Stacked 76.3 mm high, these sheets form the stator core of a servo motor, and 1,308,000 are needed a year. The stack is shrunk into an aluminium bore of 90 mm and must hold there at 155 °C; a rotor 51.5 mm across turns inside it and needs at least 0.5 mm of air, and each of twelve teeth carries 0.9 mWb, alternating at 333 Hz. Round every tooth a needle of 2.5 mm, passing through the slots, lays 18 turns of 1.28 mm wire over a 0.35 mm liner, and end insulators locate by 1.9 mm pegs, 42 mm from the axis on the teeth's centre lines.

At 333 Hz thick iron would heat up from eddy currents, so the sheet is 0.35 mm M270-35A. A progressive die punches it from varnished strip, and the varnish bonds the stack.

Each sheet is one closed ring, so nothing has to be joined before it is shrunk in. The outside is 90.2 mm. Of that 0.2 mm, unequal growth takes about 0.14 by 155 °C, and 0.06 is left. The bore of 52.6 mm leaves 0.55 mm to the rotor.

The teeth are 7.5 mm wide: 0.9 mWb / (7.5 x 76.3 mm²) = 1.6 T, near the useful limit of this steel. The yoke behind the slots is 3.6 mm at its thinnest.

The slot openings are 3.2 mm, the needle and 0.35 on each side. Slot corners have a 0.8 mm radius so that the liner can follow them. Twelve 2 mm holes take the pegs.

The model, in CadQuery:

```python
"""Lamination."""

import math
import cadquery as cq

STATOR_BORE = 90
TEETH = 12
SHEET_T = 0.35
SHRINK_FIT = 0.2  # the housing is heated to 170 C; 0.09 is left with both at 125 C, and 0.06 at 155 C
TOOTH_BORE, TOOTH_W = 52.6, 7.5
NEEDLE_D, NEEDLE_PLAY = 2.5, 0.35  # the winder's needle, for which a lane stays free through the whole depth of each slot
SLOT_OPENING = NEEDLE_D + 2 * NEEDLE_PLAY
SLOT_IN, SLOT_OUT, SLOT_BACK, SLOT_CORNER = 27.5, 40.5, 5.4, 0.8  # along the tooth, from the axis; the back's width beside it
PEG_AT, PEG_D = 42, 2


def polar(r, angle):
    return r * math.cos(math.radians(angle)), r * math.sin(math.radians(angle))


def slope(angle):
    return math.tan(math.radians(angle))


def rounded(corners, height):
    """A prism through (x, y) or (x, y, radius) corners."""
    prism = cq.Workplane("XY").polyline([c[:2] for c in corners]).close().extrude(height)
    for c in corners:
        if len(c) > 2:
            corner = cq.selectors.NearestToPointSelector((*c[:2], height / 2))
            prism = prism.edges("|Z").edges(corner).fillet(c[2])
    return prism


TOOTH_PITCH = 360 / TEETH


def beside_middle(u, gap):
    """How far off the tooth's centre line a point at u lies that keeps that gap to the middle of the slot."""
    return u * slope(TOOTH_PITCH / 2) - gap / math.cos(math.radians(TOOTH_PITCH / 2))


def opposite(corners):
    """The same corners on the slot's other side, in reverse order."""
    return [(*polar(math.hypot(*c[:2]), TOOTH_PITCH - math.degrees(math.atan2(c[1], c[0]))), *c[2:]) for c in corners[::-1]]


def slot_wall():
    """Under the tooth's tip, along its flank and half way across the slot's back."""
    flank = TOOTH_W / 2
    return [(SLOT_IN, flank, SLOT_CORNER), (SLOT_OUT, flank, SLOT_CORNER), (SLOT_OUT, flank + SLOT_BACK, SLOT_CORNER)]


def slot_cutter():
    """The slot between the tooth along +x and the next one, open to the bore."""
    inside = TOOTH_BORE / 2 - 2
    side = [(inside, beside_middle(inside, SLOT_OPENING / 2)), (SLOT_IN, beside_middle(SLOT_IN, SLOT_OPENING / 2), 0.2), *slot_wall()]
    return rounded(side + opposite(side), SHEET_T)


# one ring, wound by a needle through its slot openings
sheet = (
    cq.Workplane("XY")
    .circle((STATOR_BORE + SHRINK_FIT) / 2)
    .circle(TOOTH_BORE / 2)
    .polarArray(PEG_AT, 0, 360, TEETH)
    .circle(PEG_D / 2)
    .extrude(SHEET_T)
)
slot = slot_cutter()
for i in range(TEETH):
    sheet = sheet.cut(slot.rotate((0, 0, 0), (0, 0, 1), i * TOOTH_PITCH))

result = sheet
```
